Please design the lower yoke of a three-phase transformer core: the laminated bar that closes the magnetic path across the ends of three limbs.

Take x = 0 at the centre limb's axis and z = 0 at the yoke's middle line. The limbs arrive from the -z side at x = -244, 0 and 244 mm. They are piled from sheets 115, 105, 95, 85, 75 and 60 mm wide, in packets reaching 110, 155, 175, 190, 200 and 215 mm deep over all. They carry 1.67 T at 50 Hz, and the limb ends will be cut to suit your joint. The windows end at z = -57.5.

Clamps press the two faces with about 9 kN. Their sleeved rods pass at z = 0, with inner edges at x = ±312. The joints here are never reopened. The yoke works in oil at up to 105 °C. We need 500 a year, without hard press tools.

The yoke must carry the limbs' full flux, so it repeats their six widths and depths and works at the same 1.67 T. It is piled from 0.23 mm grain-oriented sheet, slit, notched and sheared with straight cuts.

Flux should follow the grain round the corner, so the ends are mitred at 45 degrees and a V-notch takes the centre limb. The notch reaches the middle line, 57.5 mm deep in the widest sheet.

Gaps that lined up would choke the joint. The cuts therefore step through six positions 3 mm apart, and five sheets in six bridge each gap. The flux keeps to their grain, so the mitre's longer cut brings no relief: 1.67 x 6/5 = 2.0 T beside the gaps, only just below saturation at about 2.03 T. Each step is drawn as a 1.25 mm book.

The shift pushes the widest sheets' tips out to x = 309, inside the rods. There are no bolt holes, which would cut into the section. Epoxy on the edges holds the sheets together, since these joints stay closed.

The part in CadQuery (millimetres):

```python
"""Bottom yoke. Mitred at both ends, with the V-notch toward -z."""

import cadquery as cq

PACKETS = [(115, 110), (105, 155), (95, 175), (85, 190), (75, 200), (60, 215)]  # sheet width, depth over the packets
CORE_D = PACKETS[-1][1]
PITCH = 244
LAP_STEPS = 6
LAP_SHIFT = 3
BOOK = 1.25  # each step is drawn as a book of this thickness
LAPS = [(step - (LAP_STEPS - 1) / 2) * LAP_SHIFT for step in range(LAP_STEPS)]
outline = lambda h, s: [(s + h - PITCH, -h), (s - h, -h), (s, 0), (s + h, -h), (s - h + PITCH, -h), (s + h + PITCH, h), (s - h - PITCH, h)]

pile = cq.Workplane()
for book in range(round(CORE_D / BOOK)):
    start = book * BOOK - CORE_D / 2
    width = next(w for w, depth in PACKETS if abs(2 * start + BOOK) < depth)
    pile.add(
        cq.Workplane("XZ")
        .workplane(offset=start)
        .polyline(outline(width / 2, LAPS[book % LAP_STEPS]))
        .close()
        .extrude(BOOK)
    )

result = pile.combine()
```
